Inside an earthed RJ45 shell, eight spring contacts at 1.02 mm pitch must be held at the right height and kept apart, at up to 60 °C and with V-0 insulation. Measure y from the jack's face and z from 6.2 mm above the shell's floor. The contacts' roots, 0.65 x 0.4 mm, run straight back at z 3.3 and 2.0 in turn into a circuit board whose front is at y 13.9. Their tips, 0.45 mm wide, rest near y 3.5, z -3, and dip by up to 1.5 mm. The shell's bay is 10.6 mm wide from y 1.6 to 8.5, then 12.3 mm wide up to z 3.4; at y 12.5 a step opens into a room of 13 x 14 mm. The plug comes in above z -2.15, as far as y 8.5. Flat spring feet, 0.15 mm thick, lie in the side walls at x ±6.45 behind y 8.5, lean in until their inner faces reach x ±6.04 at the front end, and need covering. A latch tip may rise to z -5.8 within x ±2.3, ahead of y 3.8. The board's front has solder joints 0.5 mm high at z ±4.9. Yearly need: 500,000.

Height accuracy under a steady spring load points to a stiff resin: PBT with 30% glass, rated V-0. One straight-pull moulding does the whole job, parted at the header's front face.

The header, 1.4 mm thick, fills the gap between the shell's step and the board, and so keeps the board off the metal. Its holes are 0.06 mm smaller than the roots each way, so they grip, and a funnel leads each tail in. A recess 0.6 mm deep clears the solder joints.

A sled runs forward along the shell's floor and carries the comb. Its slots are 0.56 mm wide, which leaves teeth of 0.46 mm between contacts. The slot floors drop to z -5.25, below the tips' lowest point.

Cheeks on both sides brace the header and cover the springs' feet. The sled is relieved underneath for the latch's tip.

The part in FreeCAD (millimetres):

```python
"""Contact carrier."""

import math
import FreeCAD as App
import Part
from FreeCAD import Vector

CORE_DRAFT = 0.6
MOULD_DRAFT = 0.6
NOSE_H = 16
NOSE_TOP = 8.8
EDGE_R = 0.3
NOSE_FOOT = NOSE_TOP - NOSE_H
FACE_T = 1.6
PLUG_STOP = 8.5
PITCH = 1.02
BAY_X = 5.3
BAY_FLOOR = -6.2
STOP_Z = 3.4
ROOM_X = 6.5
HEADER_Y = 12.5
BOARD_Y = 13.9
BOARD_H = 13.8
BOARD_CORNER = 0.5
TAIL_W = 0.65
TAIL_GRIP = 0.06
CONTACT_T = 0.4
UPPER_ROW = 3.3
LOWER_ROW = 2
PIN_X = {pin: (4.5 - pin) * PITCH for pin in range(1, 9)}
IDC_ROW = 4.9
SPRING_T = 0.15
SPRING_X = 6.45
SPRING_BOW = 0.68
SPRING_CREST = 4
SPRING_HEEL = 11.3
FIT = 0.05
COMB_SLOT, COMB_TOP, COMB_END = 0.56, -2.6, 3.65
COMB_KNEE, COMB_FOOT, TOOTH_L = (3.05, -3.45), (3.85, -5.25), 0.95
WALL, CHANNEL_TOP, JOINT_ROOM = 1.15, -2.4, (9.5, 1.4, 0.6)
TIP_ROOM = (2.3, 2.4, 4.5)
TIP_ROOF = -5.75


def block(x, z, width, height, y1, y2):
    """A box centred on (x, z), from y1 up to y2."""
    return Part.makeBox(width, y2 - y1, height, Vector(x - width / 2, y1, z - height / 2))


def drafted(x, z, width, height, y, end, draft):
    """A block centred on (x, z), width by height at y, narrowing towards end."""
    inset = abs(end - y) * math.tan(math.radians(draft))
    wide = (width / 2, height / 2)
    narrow = (width / 2 - inset, height / 2 - inset)
    (w1, h1), (w2, h2) = (wide, narrow) if y < end else (narrow, wide)
    return Part.makeWedge(
        x - w1, min(y, end), z - h1, z - h2, x - w2,
        x + w1, max(y, end), z + h1, z + h2, x + w2,
    )


def polygon_face(points):
    return Part.Face(Part.makePolygon(points + points[:1]))


def side_profile(points, half_width):
    """The profile (y, z), extruded to both sides of the middle."""
    face = polygon_face([Vector(-half_width, y, z) for y, z in points])
    return face.extrude(Vector(2 * half_width, 0, 0))


def sled_channel():
    """The room under the contacts, cored through the header; it ends in the comb, whose teeth follow the tips on their way down."""
    (foot, floor), roof = COMB_FOOT, CHANNEL_TOP - 0.15
    channel = drafted(
        0, (floor - 0.1 + CHANNEL_TOP) / 2,
        2 * (BAY_X + 0.1 - WALL), CHANNEL_TOP - floor + 0.1,
        BOARD_Y, COMB_END, MOULD_DRAFT,
    )
    teeth = side_profile(
        [(COMB_END, COMB_TOP), (COMB_END, floor - 0.1), (foot + TOOTH_L, floor - 0.1)],
        BAY_X,
    )
    channel = channel.cut(teeth)
    slot = side_profile(
        [(FACE_T, roof), (FACE_T, COMB_KNEE[1]), COMB_KNEE, COMB_FOOT, (foot + 2 * TOOTH_L, floor), (foot + 2 * TOOTH_L, roof)],
        COMB_SLOT / 2,
    )
    return channel.multiFuse([slot.translated(Vector(x, 0, 0)) for x in PIN_X.values()])


front = FACE_T + FIT
tails = [(x, UPPER_ROW if pin % 2 else LOWER_ROW) for pin, x in PIN_X.items()]
spread = (HEADER_Y - FACE_T) * math.tan(math.radians(CORE_DRAFT))
cheek = SPRING_X - SPRING_T - SPRING_BOW * (SPRING_HEEL - PLUG_STOP) / (SPRING_HEEL - SPRING_CREST)

# the header grips the contacts' roots, and keeps the board off the zinc
carrier = block(0, 0, 2 * (ROOM_X - FIT), BOARD_H, HEADER_Y, BOARD_Y)
corners = [e for e in carrier.Edges if e.BoundBox.YLength > 1]
carrier = carrier.makeChamfer(BOARD_CORNER, corners)

# cheeks that brace it, and keep the shield springs in their grooves
cheek_z = (BAY_FLOOR + STOP_Z) / 2
cheek_end = PLUG_STOP + FIT
right_cheek = drafted(
    cheek - 0.5, cheek_z, 1, STOP_Z - BAY_FLOOR - 0.4,
    HEADER_Y, cheek_end, MOULD_DRAFT,
)
outer_edge = [
    e for e in right_cheek.Edges
    if e.BoundBox.YMax < cheek_end + 0.01 and e.BoundBox.XMin > cheek - 0.1
]
right_cheek = right_cheek.makeChamfer(0.4, outer_edge)
left_cheek = right_cheek.mirror(Vector(0, 0, 0), Vector(1, 0, 0))

# the sled stands on the body's floor, which sets the contacts' height
sled_x, sled_z = BAY_X + spread - FIT, BAY_FLOOR - spread


def sled_outline(y):
    """The sled's section at y, drafted on all sides from the header."""
    inset = (HEADER_Y - y) * math.tan(math.radians(MOULD_DRAFT))
    x, bottom, top = sled_x - inset, sled_z + inset, COMB_TOP - inset
    edge = EDGE_R - (2 - math.sqrt(2)) * inset
    return [
        Vector(-x, y, top),
        Vector(-x, y, bottom + edge),
        Vector(edge - x, y, bottom),
        Vector(x - edge, y, bottom),
        Vector(x, y, bottom + edge),
        Vector(x, y, top),
    ]


root, tip = sled_outline(HEADER_Y), sled_outline(front)
sled_faces = [polygon_face(root), polygon_face(tip)]
for i in range(len(root)):
    sled_faces.append(polygon_face([root[i - 1], root[i], tip[i], tip[i - 1]]))
sled = Part.makeSolid(Part.makeShell(sled_faces))
carrier = carrier.multiFuse([right_cheek, left_cheek, sled]).cut(sled_channel())

# room for the panel latch's tip, widest at the front
flare = (COMB_FOOT[0] - FACE_T) * math.tan(math.radians(MOULD_DRAFT))
tip_room = drafted(
    0, (NOSE_FOOT + TIP_ROOF) / 2,
    2 * (TIP_ROOM[0] + flare), TIP_ROOF - NOSE_FOOT + 2 * flare,
    FACE_T, COMB_FOOT[0], MOULD_DRAFT,
)
carrier = carrier.cut(tip_room)

# a tight hole and a funnel for each tail
hole_w, hole_h = TAIL_W - TAIL_GRIP, CONTACT_T - TAIL_GRIP
mouth = 2 * 0.2 * math.tan(math.radians(30))
for x, z in tails:
    hole = block(x, z, hole_w, hole_h, HEADER_Y, BOARD_Y)
    funnel = drafted(x, z, hole_w + mouth, hole_h + mouth, HEADER_Y, HEADER_Y + 0.2, 30)
    carrier = carrier.cut(hole).cut(funnel)

# room for the IDCs' solder joints
for z in (IDC_ROW, -IDC_ROW):
    carrier = carrier.cut(block(0, z, JOINT_ROOM[0], JOINT_ROOM[1], BOARD_Y - JOINT_ROOM[2], BOARD_Y))

result = carrier.removeSplitter()
Part.show(result)
```
